- Base that carries a whole bench robot on four legs; 300 a year. x from the centre line, y from the deck's front edge, mm.
- Legs, M8 from above: (±298, 51), (±345, 580).
- Two bridge posts, 38 × 70, at (±351, 495): M8 at ±10, ±28; 6 mm dowels at ±28 in y; cables pass up the middle. A runaway head puts 115 N·m sideways into each foot.
- Two slide beds at x ±192: M6 48 to either side, at y 48, 238, 495; 6 mm dowels 5 to the left, at y 48, 495. Screw heads hang below them at (164, 67) and (−220, 67), 24 apart.
- M4 standoffs: (±347, 24), (±336, 43), (±336, 128), (±118, 238), (±77, 365), (±77, 480). Earth, M4: (300, 330).
- Keep clear: motors behind y 535.8, within x ±250; push buttons, 25 across, at (−336, 69) and (−336, 105); the slide beds' front end plates, y 16 to 28 and 60 to either side of each bed's middle, which hang 4 below the base's top.
- Housing walls: x ±373.5, y 633.5.

Everything bolts to one level, so a flat plate does the job: 12 mm 6061-T6, laser-cut, then drilled, tapped and reamed in a jig. Twelve millimetres gives the M6 threads two diameters.

Three windows 550 mm wide save mass. The cross members between them lie where the screws are: y 33 to 95 and 218 to 258 under the beds, 353 to 377 for the standoffs at 365, and 460 to 534 between the posts. The last takes the posts' moment. Less a 6 mm hole its section is 68 × 12²/6 = 1,632 mm³, so 115 N·m gives 70 N/mm² against a yield of about 275.

The rear edge stops at 534 between two tails, which clears the motors by 1.8 mm and still reaches the rear legs. Side notches from y 52 to 121 let the push buttons hang through. The dowel holes are reamed 0.02 under size, so the pins stay in the frame.

The part in CadQuery (millimetres):

```python
"""Frame."""

import cadquery as cq

SIDES = (-1, 1)
CLEARANCE = {3: 3.4, 4: 4.5, 5: 5.5, 6: 6.6, 8: 9}
LEAD_IN = 0.3
PIN_GRIP = 0.02
DOWEL = 6
FRAME_T = 12
FRAME_BARS = ((33, 95), (218, 258), (353, 377), (460, 530))  # cross members, from y to y; the last runs 4 further, to the rear edge
FRAME_HALF, FRAME_WINDOW_HALF, FRAME_TAIL = 356, 275, (320, 600)
LEGS = [(side * x, y) for side in SIDES for x, y in ((298, 51), (345, 580))]
DECK_SCREWS = [(side * x, y) for side in SIDES for x, y in ((336, 43), (336, 128), (347, 24), (118, 238))]
FRAME_EARTH_AT = (300, 330)
FORK_BACK = 23
FORK_PLAY = 3
ANCHOR_T = 12
ANCHOR_SCREW = 12

Y_AXIS_IDLER = 99
Y_AXIS_BELT_Y = 28
Y_AXIS_ANCHOR = Y_AXIS_IDLER - FORK_BACK - FORK_PLAY - ANCHOR_T / 2
Y_AXIS_X = 192
Y_FROM = 16
Y_BED_ROWS = (48, 238, 495)
Y_BED_SCREWS, Y_BED_PINS = [(x, side * 48) for x in Y_BED_ROWS for side in SIDES], [(x, 5) for x in Y_BED_ROWS[::2]]
POST_W = 38
POST_X = 351
POST_Y = 495
POST_VOID, POST_SCREW = (24, 42), (10, 28)
POST_SCREWS = [(a * POST_SCREW[0], b * POST_SCREW[1]) for a in SIDES for b in SIDES]
POST_PINS = [(0, b * POST_SCREW[1]) for b in SIDES]
PLINTH_SLOTS = [(a * 77, y) for a in SIDES for y in (365, 480)]

POSTS = [(side * POST_X, POST_Y) for side in SIDES]
POST_FEET = [(side * POST_X + x, POST_Y + y) for side in SIDES for x, y in POST_SCREWS]
POST_DOWELS = [(side * POST_X + x, POST_Y + y) for side in SIDES for x, y in POST_PINS]
BED_SCREWS = [(side * Y_AXIS_X - y, x) for side in SIDES for x, y in Y_BED_SCREWS]
BED_DOWELS = [(side * Y_AXIS_X - y, x) for side in SIDES for x, y in Y_BED_PINS]


def drill_with_lead_in(body, d, points):
    """Through holes from the top face, each with a small chamfer at its mouth."""
    top = body.faces(">Z").workplane(origin=(0, 0, 0))
    return top.pushPoints(points).cskHole(d, d + 2 * LEAD_IN, 90)


def make_frame():
    (front, _), *_, (post_front, rear) = FRAME_BARS
    wide = POST_X + POST_W / 2
    half = [
        (328, front, 4),
        (328, Y_FROM, 4),
        (FRAME_HALF, Y_FROM, 4),
        (FRAME_HALF, 52, 4),
        (316, 52, 8),
        (316, 121, 8),
        (FRAME_HALF, 121, 4),
        (FRAME_HALF, 140, 4),
        (325, 170, 20),
        (325, post_front - 20, 8),
        (wide, post_front - 20, 4),
        (wide, FRAME_TAIL[1], 10),
        (*FRAME_TAIL, 10),
        (FRAME_TAIL[0], rear + 4, 12),
    ]
    corners = half + [(-x, y, r) for x, y, r in reversed(half)]
    frame = cq.Workplane("XY").polyline([(x, y) for x, y, _ in corners]).close().extrude(FRAME_T)
    for x, y, radius in corners:
        frame = frame.edges(cq.selectors.NearestToPointSelector((x, y, FRAME_T / 2))).fillet(radius)

    for (_, start), (end, _) in zip(FRAME_BARS, FRAME_BARS[1:]):
        window = (
            cq.Workplane("XY", origin=(0, (start + end) / 2, 0))
            .rect(2 * FRAME_WINDOW_HALF, end - start)
            .extrude(FRAME_T)
            .edges("|Z")
            .fillet(15)
        )
        frame = frame.cut(window)

    for x, y in POSTS:
        void = (
            cq.Workplane("XY", origin=(x, y, 0))
            .rect(POST_VOID[0] - 2, POST_VOID[1] - 2)
            .extrude(FRAME_T)
            .edges("|Z")
            .fillet(5)
        )
        frame = frame.cut(void)

    # room for the heads of the anchors' screws
    anchor_slots = (
        cq.Workplane("XY")
        .pushPoints([(side * Y_AXIS_X - Y_AXIS_BELT_Y, Y_AXIS_ANCHOR) for side in SIDES])
        .slot2D(2 * ANCHOR_SCREW + FRAME_T, FRAME_T)
        .extrude(FRAME_T)
    )
    frame = frame.cut(anchor_slots)

    frame = frame.faces(">Z").workplane(origin=(0, 0, 0)).pushPoints(LEGS + POST_FEET).hole(CLEARANCE[8])
    frame = drill_with_lead_in(frame, 6, BED_SCREWS)
    frame = drill_with_lead_in(frame, 4, [*DECK_SCREWS, *PLINTH_SLOTS, FRAME_EARTH_AT])
    return drill_with_lead_in(frame, DOWEL - PIN_GRIP, POST_DOWELS + BED_DOWELS)


result = make_frame()
```
